- Carries the radio on top of a robot's deck and lets its cable down into the robot.
- Datum: deck surface, midway between two M3 pillars at (0, ±95) mm, whose tops are 18 mm above the deck.
- Radio: 66 × 144 mm, centre at (8, 0), four M3 threads in its underside on 40 × 110 mm. Its plug stands out another 16 mm toward −x.
- Its cable goes down through the deck at (−19, 87); the plug on it needs a 16 mm clear way, in a grommet for a 20 mm hole.
- Neighbours: a stop button, 40 mm across, at (23, 135); an aerial at (16, −130); the lamp tower from x = −67.
- Someone may catch an aerial: 20 N, 306 mm above the deck.
- 20 a year, indoors, in plain view.

The radio's screws come from below, so it needs a hollow under it. I fold a shallow box from 2 mm 5052 and turn it over: 82 × 220 mm and 20 mm high. Its top then rests on the pillars while its rims just reach the deck and close the hollow.

The 82 mm is the radio's depth plus its plug. The 220 mm takes in both pillars and stops 5 mm short of the stop button's head.

The wide rims also matter for strength. A 20 N pull at the aerial makes 6.1 N·m. The rim is 41 mm from the line of the two screws, so they share about 150 N, which M3 holds easily. Screwed to the pillars alone, without rims, the top would rock.

All holes are cut in the flat: six of 3.4 mm for screws and one of 20 mm for the grommet. The piece is tumbled and powder coated, as it is seen and touched.

The model, in CadQuery:

```python
"""Radio plinth. Drawn rims up, with the top's outer face on z = 0; it is turned over about y, and that face then lies 20 mm above the deck.

PLINTH_X, RADIO_X and RADIO_LEAD count from the robot's middle; the point midway between the pillars is at x = 217 there.
"""

import cadquery as cq

SHEET = 2  # thickness of the sheet
CORNER_GAP = 0.5  # between the rims of a folded tray
CLEAR = {3: 3.4, 4: 4.5, 5: 5.5, 6: 6.6, 8: 9}  # clearance holes by thread
COVER_STANDOFF = 20
PLINTH_X, PLINTH_SIZE, PLINTH_SCREW_Y = 217, (82, 220, COVER_STANDOFF), 95
RADIO_X = 225
RADIO_HOLES = (40, 110)
RADIO_LEAD = (198, 87)
RADIO_GROMMET = (20, 16, 25)


def square(x, y=None):
    """The four corners of a centred rectangle."""
    return [(i * x / 2, j * (y or x) / 2) for i in (-1, 1) for j in (-1, 1)]


def shifted(at, points):
    return [(at[0] + x, at[1] + y) for x, y in points]


PLINTH_SCREWS = [(PLINTH_X, -PLINTH_SCREW_Y), (PLINTH_X, PLINTH_SCREW_Y)]
RADIO_SCREWS = shifted((RADIO_X, 0), square(*RADIO_HOLES))


def bent_section(plane, width, height):
    """The section of a sheet with a rim folded up at each end."""
    bend, side = 2 * SHEET, width / 2
    return (
        cq.Workplane(plane)
        .moveTo(-side, height)
        .lineTo(-side, bend)
        .tangentArcPoint((bend, -bend))
        .lineTo(side - bend, 0)
        .tangentArcPoint((bend, bend))
        .lineTo(side, height)
        .lineTo(side - SHEET, height)
        .lineTo(side - SHEET, bend)
        .tangentArcPoint((-SHEET, -SHEET))
        .lineTo(-side + bend, SHEET)
        .tangentArcPoint((-SHEET, SHEET))
        .lineTo(-side + SHEET, height)
        .close()
    )


def folded_tray(length, width, height):
    """A tray on z = 0 with four rims folded up; the rims at -y and +y close the corners."""
    bend = 2 * SHEET
    rims = cq.Workplane("XY").workplane(offset=bend)
    end_rims = rims.rarray(1, width - SHEET, 1, 2).rect(length, SHEET).extrude(height - bend)
    side_rims = (
        rims.rarray(length - SHEET, 1, 2, 1)
        .rect(SHEET, width - 2 * SHEET - 2 * CORNER_GAP)
        .extrude(height - bend)
    )
    return (
        bent_section("YZ", width, height)
        .extrude(length / 2 - bend, both=True)
        .union(bent_section("XZ", length, height).extrude(width / 2 - bend, both=True))
        .union(end_rims)
        .union(side_rims)
    )


plinth = folded_tray(*PLINTH_SIZE)
for diameter, points in ((CLEAR[3], PLINTH_SCREWS + RADIO_SCREWS), (RADIO_GROMMET[0], [RADIO_LEAD])):
    plinth = plinth.cut(
        cq.Workplane("XY")
        .pushPoints([(PLINTH_X - x, y) for x, y in points])
        .circle(diameter / 2)
        .extrude(SHEET)
    )

result = plinth
```
